Please design the latch that holds a switch box's cover shut, opens by thumb and takes a padlock with an 8 mm shackle outside. Datum: the hub axis at the handle wall; x toward the busway, y up, z inward.

It swings on an 8 mm post at (-58, 13), with z 3 to 6.5 free; a second such post stands at (-58, 43). A disc of 38 mm radius turns round the hub. The cover lies at x -111.5 to -113. Its slot is 4.6 mm wide, centred on z 13.7, and runs from y -27 to 10. The cover hinges about x -103, z 561.

A spring anchored at (-104, 94.3) pulls upward with 11 N; its holes are 89.3 mm apart. In any mounting position the latch carries half of a 3.3 kg cover, 16 N. The shut box must keep to IP40, so no open slot may remain. 2,000 a year.

The latch must shut by itself, open by thumb and stand outside for the padlock. One swinging plate with a tab through the cover does this: 3 mm S355, laser cut, stepped on the brake and zinc plated.

The pivot's plane and the cover's slot are 9 mm apart, hence the step. It bends 30 degrees out and only 27.5 back, because the slot moves on an arc as the cover opens; the tab leans with it.

The barb overlaps the slot's end by 4 mm and stands 1 mm above the cover. A slot round the second post allows 6 degrees, which moves the barb 56 x sin 6 = 5.9 mm and frees it. A sloping edge lets the closing cover push the tab aside. The thumb starts it with about 11 x 46 / 69 = 7 N.

The padlock hole is 10 mm, centred 14 mm outside the cover, with at least 5 mm of steel round it. A wing just under the cover masks the slot's spare length. Beside the tab, a slot 4.6 mm wide would miss IP40: 4.6 - 3 leaves 1.6 mm in all, and the 0.5 mm of play on the posts alone opens one side to 0.8 + 0.3 = 1.1 mm, which lets a 1 mm wire in. The cover's designer is therefore asked to narrow the slot to 3.8 mm, still centred on z 13.7, which leaves 0.8 mm beside the tab at most. This must be settled before the latch is made: until the slot is narrowed, the shut box misses IP40. The tab's tip is chamfered 1 mm on both faces, before plating, so that it finds the narrower slot, and the play on the posts lets the tab follow it.

The model, in FreeCAD:

```python
"""Latch. The padlock tab. Its ramp lets the cover shut, its barb holds it, and a thumb presses it down to open.

x and y are the brief's, but z points outward here, from 6.2 mm inside the handle wall: z 0 to 3 is the brief's z 6.2 to 3.2.
"""

import FreeCAD as App
import Part
from FreeCAD import Vector
from math import cos, degrees, radians, sin, tan

PLATE = 3
PIN = 8
PIN_HOLE = 8.3


def polar(r, angle, about=(0, 0)):
    return about[0] + r * cos(radians(angle)), about[1] + r * sin(radians(angle))


DEPTH = 286
HUB_X = -173
PADLOCK = 10
HASP_A = (-17, 14)
HASP_SLOT = -27
LATCH_PIVOT, LATCH_EYE, LATCH_ROOT, LATCH_STOP, LATCH_SWING, LATCH_BITE = (-58, 13), (-104, 5), 94.4, 30, 6, 4
EYE = 3


def pad(amount, outline, holes=()):
    """Extrudes an outline of (x, y) or (x, y, corner radius), with holes (x, y, d)."""
    corners = [Vector(p[0], p[1], 0) for p in outline]
    path = []  # start, middle and end of each corner
    for i, corner in enumerate(corners):
        r = outline[i][2] if len(outline[i]) > 2 else 0
        back = (corners[i - 1] - corner).normalize()
        ahead = (corners[(i + 1) % len(corners)] - corner).normalize()
        half = back.getAngle(ahead) / 2
        setback = r / tan(half)
        middle = corner + (back + ahead).normalize() * (r / sin(half) - r)
        path.append((corner + back * setback, middle, corner + ahead * setback, r))
    edges = []
    for i, (start, middle, end, r) in enumerate(path):
        edges.append(Part.LineSegment(path[i - 1][2], start).toShape())
        if r:
            edges.append(Part.Arc(start, middle, end).toShape())
    solid = Part.Face(Part.Wire(edges)).extrude(Vector(0, 0, amount))
    for x, y, d in holes:
        solid = solid.cut(Part.makeCylinder(d / 2, amount + 2, Vector(x, y, -1)))
    return solid


def flange(place, turn, at, angle, t, outline, holes=()):
    """Bends a flange off the edge y = at of the turned sheet, along the outline's first side, and returns its solids and its place."""
    centre = 2 * t if angle > 0 else -t
    axis = (place * App.Placement(Vector(0, 0, 0), App.Rotation(Vector(0, 0, 1), turn))
            * App.Placement(Vector(0, at, centre), App.Rotation()))
    x0, x1 = outline[0][0], outline[1][0]
    root = Part.makePolygon([Vector(x0, 0, -centre), Vector(x1, 0, -centre),
                             Vector(x1, 0, t - centre), Vector(x0, 0, t - centre), Vector(x0, 0, -centre)])
    bend = Part.Face(root).revolve(Vector(0, 0, 0), Vector(angle, 0, 0), abs(angle))
    place = (axis * App.Placement(Vector(0, 0, 0), App.Rotation(Vector(1, 0, 0), angle))
             * App.Placement(Vector(0, 0, -centre), App.Rotation()))
    sheet = pad(t, outline, holes)
    return [bend.transformed(axis.toMatrix()), sheet.transformed(place.toMatrix())], place


def arc(*points):
    return Part.Arc(*[Vector(x, y, 0) for x, y in points]).toShape()


def arc_slot(r, start, sweep, d, slack=0, about=(0, 0)):
    """Lets a pin of d run through sweep, with slack to each side."""
    short = degrees(slack / r)
    first, middle, last = start + short, start + sweep / 2, start + sweep - short
    w = d / 2 + slack
    wire = Part.Wire([
        arc(polar(r + w, first, about), polar(r + w, middle, about), polar(r + w, last, about)),
        arc(polar(r + w, last, about), polar(w, last + 90, polar(r, last, about)), polar(r - w, last, about)),
        arc(polar(r - w, last, about), polar(r - w, middle, about), polar(r - w, first, about)),
        arc(polar(r - w, first, about), polar(w, first - 90, polar(r, first, about)), polar(r + w, first, about)),
    ])
    slot = Part.Face(wire).extrude(Vector(0, 0, PLATE + 2))
    return slot.translated(Vector(0, 0, -1))


(x, a), (low, high), knee, neck = LATCH_PIVOT, HASP_A, 78, HASP_A[1] - LATCH_BITE - 0.7
face = DEPTH + HUB_X - LATCH_ROOT

plate = pad(PLATE, [(-knee, neck), (-knee, low), (x + 10, low, 8), (x + 14, a + LATCH_STOP + 10, 8),
                    (x - 11, a + LATCH_STOP + 10, 8), (x - 11, neck, 3)],
            [(x, a, PIN_HOLE)])  # the flat that swings on the posts
plate = plate.cut(arc_slot(LATCH_STOP, 90 - LATCH_SWING, LATCH_SWING, PIN, 0.3, (x, a)))  # its ends are the stops
step, step_place = flange(App.Placement(), 90, knee, -30, PLATE, [(low, 0), (neck, 0), (neck, 14), (low, 14)])
tab, tab_place = flange(step_place, 0, 14, 27.5, PLATE,  # leans with the arc of the cover's slot, and masks that slot's spare length
                [(low, 0), (neck, 0), (neck, face + 1), (high, face + 1, 0.5), (high, face + 3, 2), (-4, face + 29, 4), (low, face + 29, 4),
                 (low, face - 2.3), (HASP_SLOT - 1, face - 2.3, 1), (HASP_SLOT - 1, 12, 2), (low, 2)],
                [(-7, face + 14, PADLOCK), (LATCH_EYE[1], -LATCH_EYE[0] - LATCH_ROOT, EYE)])
tip, chamfer = face + 29, 1  # on both faces, so that the tip finds the cover's slot once that is narrowed to 3.8
for side, out in ((0, -1), (PLATE, 1)):
    corners = [(-chamfer - 1, 1), (1, 1), (1, -chamfer - 1), (-chamfer - 1, 1)]
    wedge = Part.Face(Part.makePolygon([Vector(low - 1, tip + along, side + out * off) for along, off in corners]))
    tab[1] = tab[1].cut(wedge.extrude(Vector(high - low + 2, 0, 0)).transformed(tab_place.toMatrix()))

result = plate.multiFuse(step + tab).removeSplitter()
Part.show(result)
```
